A small brushed motor lies on a circuit board between two of these. Each one locates the motor and carries one pole, 0.8 A at stall, down to the board. 80,000 a year.

Datum: board's top face, middle of the slot; x toward the motor's tail, mm.

- Board: 1.6 thick, plated slot 9.8 x 1.9 with round ends. A battery holder lies flat against the underside there.
- Motor: axis at height 11.25, flat side 0.1 from this part, bare steel up to x = -2.1 and plastic beyond.
- A block on the flat, 9.4 high, 5.9 long and 1.2 proud, is centred at x = -0.8, height 11.25. Through it the part must hold the motor down, fore and aft, against about 20 N.
- Terminal: a strip 1.9 long in x and 0.3 thick, at x = 0.9, height 5.25, reaching 2.9 out from the flat. It must carry no load.
- The gearbox ends at x = -10.5.
- One design for left and right.

Holding a motor and conducting its current are both jobs that a scrap of circuit board can do. FR4, 1.6 mm thick, etched and routed, needs no press tool and solders straight to the main board. Bare board carries no current, so 35 µm copper runs from the terminal's plated slot down to the solder at the tongue. It is a strip 3.6 mm wide, from x = -0.9 to 2.7, that ends in a land 7 mm wide for the solder. It is etched artwork within the 1.6 mm, so the program gives its outline in a note only. The copper goes on both faces, because either can be the outer one, and nowhere against the motor's steel, through which the two plates would short: the strip stays 1.2 mm behind the steel, and the land lies 2 mm below the motor's flat.

A window 6.0 x 9.5 mm drops over the motor's raised block with 0.1 mm of play in all. Left open, that play would fail to spare the terminal: once soldered it has none, so it would take the 20 N before the block touched the window. When the plate is soldered to the board, the gap of 0.05 mm a side round the block is therefore filled with epoxy, of a kind that doesn't run, kept clear of the terminal's slot. It is wiped in from the far face, where the block ends 0.5 mm below the surface, and sets before the terminal is soldered. The window then takes the load. The terminal passes through a slot of 2.6 x 1 mm, wide enough to float until it is soldered, and still stands 1.2 mm out of the far face for the joint. Only 0.75 mm of board is left between slot and window, which is the plate's thinnest place.

The plate is 16.5 mm long and 19.5 mm high, with 3.5 mm left above the window. Its tongue is 8 mm long and 1.5 mm deep, so it ends 0.1 mm short of the underside, where the battery holder lies. Round reliefs beside the tongue let the shoulders sit flat.

The part in CadQuery (millimetres):

```python
"""Motor plate, drawn lying down: x toward the motor's tail from the middle of the slot, y up from the board, one face on z = 0.
PLATE_Y, WINDOW_Y, TERMINAL_Y and MOTOR_X are distances from the wheel axle; only their differences count here.
The copper isn't drawn. On both faces it covers x -0.9 to 2.7 from y 6 down to 2.5, and x -3.5 to 3.5 from there down to y -1.2."""

import cadquery as cq

BOX_H = 22.5
MOTOR_X = 26.4
BRUSH_Z = -23
CARRIER_W = 9.4
CARRIER_L = 5.9
CARRIER_Z = -21.3
TERMINAL_DROP = 6
PCB_T = 1.6
PLATE_L, PLATE_H, PLATE_R, PLATE_Y, TONGUE_L, TONGUE_H = 16.5, 19.5, 3, 48.5, 8, 1.5
CARRIER_PLAY = 0.1  # in all, between the window and the motor's raised block, which is its brush carrier; epoxy fills it
WINDOW_L, WINDOW_H, WINDOW_Y = CARRIER_L + CARRIER_PLAY, CARRIER_W + CARRIER_PLAY, MOTOR_X - CARRIER_Z
TERMINAL_SLOT_L, TERMINAL_SLOT_W, TERMINAL_Y = 2.6, 1, MOTOR_X - BRUSH_Z  # plated


def tee(length, height, radius, tongue_l, tongue_h):
    """An upright plate whose shoulders stand on y = 0, with a tongue below them. The router's relief lets the shoulders seat."""
    x, t = length / 2, tongue_l / 2
    return (
        cq.Workplane("XY")
        .moveTo(-t + 0.5, -tongue_h)
        .lineTo(t - 0.5, -tongue_h)
        .lineTo(t, -tongue_h + 0.5)
        .lineTo(t, 0)
        .threePointArc((t + 0.5, 0.5), (t + 1, 0))
        .lineTo(x, 0)
        .lineTo(x, height - radius)
        .tangentArcPoint((-radius, radius))
        .lineTo(-x + radius, height)
        .tangentArcPoint((-radius, -radius))
        .lineTo(-x, 0)
        .lineTo(-t - 1, 0)
        .threePointArc((-t - 0.5, 0.5), (-t, 0))
        .lineTo(-t, -tongue_h + 0.5)
        .close()
    )


window = (
    cq.Workplane("XY")
    .center(WINDOW_Y - PLATE_Y, BOX_H / 2)
    .rect(WINDOW_L, WINDOW_H)
    .extrude(PCB_T)
    .edges("|Z")
    .fillet(0.6)
)
terminal_slot = (
    cq.Workplane("XY")
    .center(TERMINAL_Y - PLATE_Y, BOX_H / 2 - TERMINAL_DROP)
    .slot2D(TERMINAL_SLOT_L, TERMINAL_SLOT_W)
    .extrude(PCB_T)
)
plate = tee(PLATE_L, PLATE_H, PLATE_R, TONGUE_L, TONGUE_H).extrude(PCB_T).cut(window).cut(terminal_slot)

result = plate
```
